This pin is the elbow of a wafer arm that works in vacuum. It joins an aluminium upper arm to the inner ring of a preloaded crossed roller bearing; the forearm turns on the outer ring.

Measure down from the bearing's top face. The bearing is 15 × 26 × 5 mm, and its outer ring begins at a diameter of 18.7 mm. At 5 mm the inner ring rests on the arm. There the arm has a 15 mm bored seat down to 18 mm, then an M14 × 1 thread that runs through to at least 33.5 mm. A second arm sweeps past 14 mm above the bearing.

The joint must have no play, and the bearing must be replaceable. Stretched out, the forearm and its load tilt the joint with up to 8 N m, and the drive pushes 75 N sideways. No trapped dirt, no lubricant. Four per tool, 100 a year.

Play is what spoils a wafer's position, so I separate locating from clamping. A ground shank locates; a thread only pulls.

The shank is 14.99 mm and 17 mm long. It passes the bearing and runs 12 mm into the arm's seat, so it slips in by hand with 0.01 mm to spare, and comes out again for a new bearing. It stops 1 mm short of the seat's floor, so the head always clamps first. Below a 12.4 mm relief for the grinding wheel come 8 mm of M14 × 1 thread. At the shank's upper end the wheel runs out into a groove right under the head, 1 mm wide and 14.6 mm across. Without it the wheel would leave a fillet in that corner, which can hold the head off the inner ring.

The head is 18.5 mm across and 3 mm high: it presses on the inner ring alone and stays far below the second arm. Two 2 mm holes on a 5 mm radius take a pin spanner, which needs little height.

I turn and grind it from 17-4PH, which is hard enough to keep a ground fit. Tilting gives 8000 N mm / (π × 15³ / 32) = 24 MPa in the shank, and 26 MPa in the groove under the head.

The part in CadQuery (millimetres):

```python
"""Frog pin."""

import cadquery as cq

DOWN = (0, 0, -1)
SIDES = (-1, 1)
FROG_BORE, FROG_SLIP = 15, 0.01  # both rings of a preloaded bearing slip into place, and are clamped by their faces
FROG_FACE_D = 18.5
FROG_GROOVE_D, FROG_GROOVE_W = 14.6, 1  # under the head, where the grinding wheel runs out
FROG_PIN_THREAD, FROG_PIN_HEAD, FROG_PINS = 14, 3, {"Frog pin": (17, 27), "Wrist pin": (8, 14.5)}  # length of the ground shank, and to the tip
SPANNER_HOLE_D = 2
PIN_SPANNER_R = 5


def drill_points(d, places):
    """The cones that a twist drill leaves at the floors of blind holes."""
    cone = cq.Solid.makeCone(d / 2, 0, 0.3 * d, dir=cq.Vector(*DOWN))
    return cq.Workplane("XY").pushPoints(places).eachpoint(lambda loc: cone.moved(loc))


def spanner_holes(r):
    return [(0, s * r) for s in SIDES]


def joint_pin(name, stock):
    """Its ground shank runs on into a bored seat, and its thread draws the head onto the bearing's inner ring."""
    shank, length = FROG_PINS[name]
    thread_r = FROG_PIN_THREAD / 2
    relief_r = (FROG_PIN_THREAD - 1.6) / 2
    shank_r = (FROG_BORE - FROG_SLIP + stock) / 2
    groove_r = FROG_GROOVE_D / 2
    head_r = FROG_FACE_D / 2
    places = spanner_holes(PIN_SPANNER_R)
    holes = cq.Workplane("XY").pushPoints(places).circle(SPANNER_HOLE_D / 2).extrude(FROG_PIN_HEAD)
    return (
        cq.Workplane("XZ")
        .polyline([
            (0, -length),
            (thread_r - 0.6, -length),
            (thread_r, -length + 0.6),
            (thread_r, -shank - 2),
            (relief_r, -shank - 2),
            (relief_r, -shank),
            (shank_r, -shank),
            (shank_r, -FROG_GROOVE_W),
            (groove_r, -FROG_GROOVE_W),
            (groove_r, 0),
            (head_r, 0),
            (head_r, FROG_PIN_HEAD - 0.3),
            (head_r - 0.3, FROG_PIN_HEAD),
            (0, FROG_PIN_HEAD),
        ])
        .close()
        .revolve(360, (0, 0), (0, 1))
        .cut(holes)
        .cut(drill_points(SPANNER_HOLE_D, places))
    )


stock = 0

# The elbow's pin
result = joint_pin("Frog pin", stock)
```
